A grower has to fill the robot's spray tank from a can without reaching under the solar panel. Please design the pipe that leads from the tank to a mouth in the open.

Datum is the centre of the hole in the tank's end wall, y pointing out of the tank, z up. The wall is 4 mm thick and holds a rubber bush for a 32 mm tube. A frame rail crosses above, from y = 189 to 214, with its underside at z = 29.2. A 10 mm wide clip for a 32 mm pipe hangs from the rail at y = 201.5. The panel's edge is flush with the rail's outer face and rises to z = 89.

The full level lies about 15 mm above the datum, and the mouth must stay well above that. The mouth takes a push-in cap for a 29 mm bore. It carries weed-killing liquid, outdoors. Twenty a year.

Bush and cap settle the section: 32 mm outside, 29 inside. I take 304 stainless tube, because the liquid and the weather would get at bare or coated steel from the inside.

It starts 10 mm inside the tank, so it passes the wall and the bush, and runs straight under the rail. One bend of 45° then lifts the mouth. The bend's centre-line radius is 56 mm, and with its corner at y = 230 it begins at about 207, just past the clip. The clip therefore grips straight tube, and the bend still passes about 12 mm clear of the rail's lower edge.

From the corner the tube runs another 72 mm. That leaves some 49 mm of straight end for the cap and puts the mouth at y = 281, z = 51: 67 mm outside the rail, open to a can, and above the full level. A steeper bend would bring the mouth nearer the panel's edge.

One bend in standard tube needs no welding.

The model, in CadQuery:

```python
"""Filler neck."""

from math import cos, radians, sin, tan
import cadquery as cq

NECK_D = 32
NECK_WALL = 1.5
NECK_IN = 10
NECK_KNEE, NECK_R, NECK_ANGLE, NECK_END = 230, 56, 45, 72  # from the tank to the bend's corner, and on to the mouth
NECK_WAY = cq.Vector(cos(radians(NECK_ANGLE)), sin(radians(NECK_ANGLE)))  # in the YZ plane


def make_filler_neck():
    knee = cq.Vector(NECK_KNEE, 0)
    setback = NECK_R * tan(radians(NECK_ANGLE / 2))  # from the corner to each end of the bend
    bend_end = knee + NECK_WAY * setback
    mouth = knee + NECK_WAY * NECK_END
    path = (
        cq.Workplane("YZ")
        .moveTo(-NECK_IN, 0)
        .lineTo(NECK_KNEE - setback, 0)
        .tangentArcPoint((bend_end.x, bend_end.y), relative=False)
        .lineTo(mouth.x, mouth.y)
    )
    return (
        cq.Workplane("XZ", origin=(0, -NECK_IN, 0))
        .circle(NECK_D / 2)
        .circle(NECK_D / 2 - NECK_WALL)
        .sweep(path)
    )


result = make_filler_neck()
```
